A 30 kg benchtop coil winder has a cabinet with steel sheet walls. This part closes it below and carries what stands inside. Indoor use, 500 a year. x runs from the left wall's outside, y from the front, z from this part's upper face.

- Joins side walls (inner faces x 2 and 308) and front (inner face y 2).
- Rubber feet, M6 from below: x 21 and 289, y 21 and 279.
- A 10 mm plate stands at x 80, screwed from below with M6 at y 110 and 250. It must shift ±1.5 mm in x and ±0.7 in y to take up cabinet errors.
- Rear cover, inner face y 298.5: M4 from behind at x 20, 155, 290, z 10.5.
- Electrical units, M4 from above: (23, 83), (23, 247), (91.75, 68), (158.25, 68), (226.5, 70), (240.5, 70).
- M4 earth stud at (60, 80).

The floor joins everything else in the shell, so it must weld well and have its holes in the right places. The load is small: 30 × 9.81 / 4 = 74 N a foot. I use 2 mm DC01, laser-cut, with a single bend, and powder coated with the shell after welding.

Two millimetres hold only two turns of an M6 thread and fewer than three of M4. The screws of feet, cover and units therefore go into clinch nuts, in holes of 8.75 and 5.4 mm.

The rear edge is folded up into a 20 mm lip for the cover's screws. Their centres lie 7.5 mm below its edge, which leaves 3.5 mm of sheet above a 7.9 mm nut. The other three edges stay flat for the seams.

Under the standing plate are two slots of 9.6 × 7.5 mm. An M6 screw can move 1.8 mm each way across the cabinet and 0.75 mm fore and aft, so the plate settles where the mechanism wants it.

The part in CadQuery (millimetres):

```python
"""Cabinet floor. Here z runs from the bench under the feet: the floor's upper face lies at z = 27."""

from math import cos, radians, sin
import cadquery as cq


def polar(r, angle, about=(0, 0)):
    return about[0] + r * cos(radians(angle)), about[1] + r * sin(radians(angle))


def circle_of(d, count, start=45, about=(0, 0)):
    return [polar(d / 2, start + k * 360 / count, about) for k in range(count)]


def corners(w, h, about=(0, 0)):
    return [(about[0] + i * w / 2, about[1] + j * h / 2) for j in (-1, 1) for i in (-1, 1)]


CLEAR = {3: 3.4, 4: 4.5, 5: 5.5, 6: 6.6, 8: 9}
CLINCH = {3: (4.2, 6.3, 1.5), 4: (5.4, 7.9, 2), 6: (8.75, 11, 4)}  # hole, across, high
CAB_W, CAB_D, CAB_H, CAB_T, COVER_T = 310, 300, 250, 2, 1.5
FOOT_H = 25
FOOT_IN = 21
MID_X, INNER_W = CAB_W / 2, CAB_W - 2 * CAB_T
FLOOR_Z = FOOT_H + CAB_T
REAR_Y, LIP = CAB_D - COVER_T, 20  # lips for the rear cover
FEET = corners(CAB_W - 2 * FOOT_IN, CAB_D - 2 * FOOT_IN, (MID_X, CAB_D / 2))
REAR_Z = FOOT_H + CAB_H / 2
LIP_V, LIP_U = 112.5, 135
REAR_HOLES = [(-LIP_U, -LIP_V), (0, -LIP_V), (LIP_U, -LIP_V), (-LIP_U, LIP_V), (LIP_U, LIP_V)]
DRIVE_AT = (23, 165)
DRIVE_PITCH = 164
TERMINAL_AT = (125, 68)
TERMINAL_WAY = 9.5
TERMINAL_PITCH = 7 * TERMINAL_WAY
EARTH_AT = (60, 80)
PLATE_T = 10
LEFT_X = 75
LEFT_FEET, LEFT_SLOT = [(LEFT_X + PLATE_T / 2, y) for y in (110, 250)], (CLEAR[6] + 3, CLEAR[6] + 0.9)  # slots take up what the welded shell is out
SPINDLE = (95, 90)
THREAD_X = 274
BRAKE_HUB = (32, 28)
DISC_T = 1
DISC_HUB = (38, 12)
DISC_HUB_X = THREAD_X - BRAKE_HUB[1] - DISC_HUB[1]
COUNTER_X = DISC_HUB_X - DISC_T / 2
COUNTER_FEET = [(u, -25) for u in (-7, 7)]

COUNTER_BOLTS = [(COUNTER_X + u, SPINDLE[0] + v) for u, v in COUNTER_FEET]
DRIVE_BOLTS, TERMINAL_BOLTS = circle_of(DRIVE_PITCH, 2, 90, DRIVE_AT), circle_of(TERMINAL_PITCH, 2, 0, TERMINAL_AT)

TOP = cq.Workplane("XY", origin=(0, 0, FLOOR_Z))
ON_REAR = cq.Workplane("XZ", origin=(MID_X, REAR_Y, REAR_Z))

# Section of bent sheet, inside radius CAB_T
floor = (
    cq.Workplane("YZ", origin=(CAB_T, 0, 0))
    .moveTo(CAB_T, FOOT_H)
    .lineTo(REAR_Y - 2 * CAB_T, FOOT_H)
    .tangentArcPoint((REAR_Y, FOOT_H + 2 * CAB_T), relative=False)
    .lineTo(REAR_Y, FOOT_H + LIP)
    .lineTo(REAR_Y - CAB_T, FOOT_H + LIP)
    .lineTo(REAR_Y - CAB_T, FLOOR_Z + CAB_T)
    .tangentArcPoint((REAR_Y - 2 * CAB_T, FLOOR_Z), relative=False)
    .lineTo(CAB_T, FLOOR_Z)
    .close()
    .extrude(INNER_W)
)

for spots, d in ((FEET, CLINCH[6][0]), (COUNTER_BOLTS + DRIVE_BOLTS + TERMINAL_BOLTS, CLINCH[4][0]), ([EARTH_AT], 4)):
    floor = floor.copyWorkplane(TOP).pushPoints(spots).hole(d, CAB_T)

floor = floor.copyWorkplane(TOP).pushPoints(LEFT_FEET).slot2D(*LEFT_SLOT).cutBlind(-CAB_T)
floor = floor.copyWorkplane(ON_REAR).pushPoints(REAR_HOLES[:3]).circle(CLINCH[4][0] / 2).cutBlind(CAB_T)

result = floor
```
